Our drone's satellite receiver, with its compass, stands on a 5 mm carbon rod above the top deck. Please design the foot that joins the rod to the deck. The receiver weighs 33 g, and its middle is about 105 mm above the deck; allow for 3 g sideways.

The deck is 2 mm thick. It has a 3.4 mm hole on the mast's axis, for an M3 × 8 screw from below, and a 2.1 mm hole 7.7 mm from that axis, toward the nose. The compass must face the same way each time the mast is refitted. The rod stays in its foot for good. Outdoors, 40 a year.

The sideways load is small: 0.033 × 3 × 9.81 = 1 N at 105 mm, or 0.1 N m. A flange 20 mm across, pulled down by one central M3, resists it with about 10 N at its rim. The flange is 3 mm thick.

Above it a 12 mm boss rises to 15 mm. The rod is bonded into a hole 8 mm deep and 5.1 mm wide, which leaves a 0.05 mm film of glue all round. Below that hole 7 mm of M3 thread remain, and the screw uses 6 of them.

One screw alone would let the foot turn, and the compass with it. So a 2 mm pin is pressed into a 1.98 mm hole in the flange, 7.7 mm from the axis, and drops into the deck's second hole. It lies just outside the boss, where the drill has a clear way.

All but the pin's hole is round about the mast's axis, so the foot is turned from 6061-T6 bar, then drilled in a jig and anodised. The pin's hole is drilled small and reamed to 1.98 mm in the same jig, since a drill alone cuts too wide to grip the pin.

CAD program (OpenSCAD, mm):

```openscad
// Mast foot.

$fn = 96;

LEAD_IN = 0.5;
DOWEL_GRIP = 0.02;
MAST_D = 5;
MAST_SOCKET = 8;
MAST_FOOT_D = 20;
MAST_FOOT_T = 3;
MAST_BOSS_D = 12;
MAST_FOOT_H = 15;
MAST_PIN_D = 2;
MAST_PIN_AT = [0, 7.7];
GLUE_GAP = 0.05;
MAST_THREAD = 3;
eps = 0.01;

MAST_HOLE = MAST_D + 2 * GLUE_GAP;
MAST_FOOT_SIDE = [
    [MAST_BOSS_D / 2 - 1, MAST_FOOT_H],
    [MAST_BOSS_D / 2, MAST_FOOT_H - 1],
    [MAST_BOSS_D / 2, MAST_FOOT_T],
    [MAST_FOOT_D / 2 - LEAD_IN, MAST_FOOT_T],
    [MAST_FOOT_D / 2, MAST_FOOT_T - LEAD_IN],
    [MAST_FOOT_D / 2, 0]
];

// A tapped hole from z = 0 up, open at both ends.
module tapped(size, depth) {
    translate([0, 0, -eps])
        cylinder(d = size, h = depth + 2 * eps);
}

module foot() {
    difference() {
        rotate_extrude()
            polygon(concat([[0, MAST_FOOT_H]], MAST_FOOT_SIDE, [[0, 0]]));
        translate([0, 0, MAST_FOOT_H - MAST_SOCKET])
            cylinder(d = MAST_HOLE, h = MAST_SOCKET + eps);
        tapped(MAST_THREAD, MAST_FOOT_H);
        translate([MAST_PIN_AT[0], MAST_PIN_AT[1], -eps])
            cylinder(d = MAST_PIN_D - DOWEL_GRIP, h = MAST_FOOT_T + 2 * eps);
    }
}

foot();
```
